All cables and air for a robot enter through one panel low on its iron pedestal, 300 a year. The pedestal has an opening 138 × 288 mm in a flat 328 high, with M5 threads, from the opening's centre, at (±77, ±152), (±77, ±76), (±77, 0) and (0, ±152). The panel carries these, with bodies that pass through it: two power connectors (body 54 × 38, flange 70 × 48, four M3 at 62 × 36); four smaller ones (46 × 22, flange 62 × 28, two M3 55 apart); three round ones (15, flange 26 square, four M3 at 19 × 19); six M12 air unions, 20 across flats. Behind it hang a battery (two M3, 50 apart upright) and a cable clamp 70 wide (two M3, 46 apart). Four M4 earth screws bond it. People plug and pull cables here, in dust and oil mist.

Many holes in a flat plate, at 300 a year, point to laser cutting, which needs no tool. I take 3.04 mm DC01 sheet: an M3 thread gets six turns in it, so the connectors need no nuts behind.

The plate is 170 × 320 mm and overlaps the opening by 16 mm all round, where the twelve M5 screws sit. The round connectors go in a row at the top. The two power connectors stand below them on the left, with the air unions in two columns beside them, 26 mm apart and 36 mm in height, so a spanner fits. The four small connectors fill the bottom in two rows, with 14 mm between the rows' flanges. Every body stays inside the opening. The connectors' cut-outs are 0.3 mm larger a side than their bodies. The outer front edge has a 0.4 mm chamfer for hands and paint.

CAD program (CadQuery, mm):

```python
"""Connector panel."""

import cadquery as cq

CLEAR = {2.5: 2.9, 3: 3.4, 4: 4.5, 5: 5.5, 6: 6.6, 8: 9, 16: 18}
BASE_EARTH_M = 4
PANEL_T, PANEL_EDGE = 3.04, 0.4  # the connector panel's outer edge is broken; the smaller panels are tumbled


def mirrored(*places):
    return tuple(sorted({(i * u, j * v) for u, v in places for i in (1, -1) for j in (1, -1)}))


# width, height, corner, m, screws
CONNECTOR_PANEL = (170, 320, 8, 5, mirrored((77, 152), (0, 152), (77, 76), (77, 0)))
# body, screws
POWER_SOCKET = ((54, 38), mirrored((31, 18)))
SIGNAL_SOCKET = ((46, 22), mirrored((27.5, 0)))
WAIST_SOCKET = SIGNAL_SOCKET
USER_SOCKET = ((15, 15), mirrored((9.5, 9.5)))
POWER_AT = [(-28, 63), (-28, 0)]
SIGNAL_AT, WAIST_POWER_AT = [(-35, -56), (35, -56), (35, -98)], [(-35, -98)]
USER_AT = [(-51, 115), (-20, 115), (11, 115)]
AIR_AT = [(u, v) for v in (64, 28, -8) for u in (29, 55)]
AIR_M = 12
RELIEF_AT = (-12, 129.5)
RELIEF_SCREWS = mirrored((23, 0))
PANEL_EARTHS = {"left": (-56, 31.5), "right": (-56, -33), "waist": (-56, -126), "strap": (56, -126)}  # one for each power socket and the strap
BATTERY_AT = (46, 112)
BATTERY_SCREWS = mirrored((0, 25))

SOCKETS = [(POWER_SOCKET, POWER_AT), (SIGNAL_SOCKET, SIGNAL_AT), (WAIST_SOCKET, WAIST_POWER_AT), (USER_SOCKET, USER_AT)]


def holes(places, diameter):
    """Round cutters through the panel at these places."""
    return cq.Workplane("XY").pushPoints(places).circle(diameter / 2).extrude(PANEL_T)


def panel_threads():
    """Size and places of the threads for the sockets, the battery, the strain relief and the earth lugs."""
    groups = [(3, screws, places) for (body, screws), places in SOCKETS]
    groups += [(3, BATTERY_SCREWS, [BATTERY_AT]), (3, RELIEF_SCREWS, [RELIEF_AT]), (BASE_EARTH_M, [(0, 0)], list(PANEL_EARTHS.values()))]
    return [(m, [(u + du, v + dv) for u, v in places for du, dv in screws]) for m, screws, places in groups]


def socket_openings(kind, places, grow=0.0):
    body, screws = kind
    width, height = (size + 2 * grow for size in body)
    if kind is USER_SOCKET:
        return holes(places, width)
    opening = (
        cq.Workplane("XY")
        .box(width, height, PANEL_T, centered=(True, True, False))
        .edges("|Z")
        .fillet(3)
        .val()
    )
    return cq.Workplane("XY").pushPoints(places).eachpoint(lambda loc: opening.moved(loc))


width, height, corner, panel_m, panel_screws = CONNECTOR_PANEL

plate = (
    cq.Workplane("XY")
    .box(width, height, PANEL_T, centered=(True, True, False))
    .edges("|Z")
    .fillet(corner)
    .faces(">Z")
    .edges()
    .chamfer(PANEL_EDGE)
)
plate = plate.cut(holes(panel_screws, CLEAR[panel_m]))
for kind, places in SOCKETS:
    plate = plate.cut(socket_openings(kind, places, 0.3))
plate = plate.cut(holes(AIR_AT, AIR_M + 0.5))
for m, places in panel_threads():
    plate = plate.cut(holes(places, m))

result = plate
```
